Seven of these stand in a row at 1.8 mm pitch under the phase contact of a small breaker, where they must draw in the arc of a 3,000 A fault, split it and cool it. Each slides into a groove 9.1 mm high, 0.84 mm wide and 2.7 mm deep in the moulded case and is kept there by two ribs 10.65 mm from the groove's bottom. The contact arm, 1.2 mm thick, swings across the row about 1.5 mm above the plates, in a plane 5.4 mm from the groove's bottom. That makes 700,000 a year, for damp wall boxes.

An arc is drawn towards iron, so the plate is mild steel. At 0.8 mm thick it leaves 1 mm gaps at the given pitch, with metal to soak up heat.

The outline is 10.5 x 9 mm, which fills the groove's height and leaves 0.15 mm of play in all between the groove's bottom and the ribs. A V-shaped notch opens towards the contact arm and is centred on its plane. After rounding it is about 5.8 mm wide at the mouth and 4 mm deep. The steel on both sides pulls the arc down into the V, away from the contacts.

All corners have a 0.5 mm radius, so the plate slides into its groove without shaving the plastic.

The piece is flat and has no holes, so one blanking stroke makes it. At 700,000 a year that matters more than the steel's price. Tumbling removes the burr, and nickel plating keeps rust off. Nickel 0.005 mm thick on each face adds 0.01 mm, so the strip may measure at most 0.82 mm if the plate is to slide into its 0.84 mm groove.

The model, in CadQuery:

```python
"""Arc plate.

X runs from the edge in the groove towards the ribs, Y up towards the contact arm.
The 0.05 in middle is the play left between that edge and the groove's bottom.
"""

import cadquery as cq

FLOOR = -21
PHASE_WEB = -14.85
ARM_OFF = 0.75
PLATE_T = 0.8
PLATE_W = 10.5
PLATE_Z = (-19.6, -10.6)
PHASE_X = PHASE_WEB - ARM_OFF

middle, height = PHASE_X - FLOOR - 0.05, PLATE_Z[1] - PLATE_Z[0]
outline = [
    (0, 0),
    (PLATE_W, 0),
    (PLATE_W, height),
    (middle + 2.6, height),
    (middle, height - 4.6),
    (middle - 2.6, height),
    (0, height),
]
plate = (
    cq.Workplane("XY")
    .polyline(outline)
    .close()
    .extrude(PLATE_T)
    .edges("|Z")
    .fillet(0.5)
)

result = plate
```
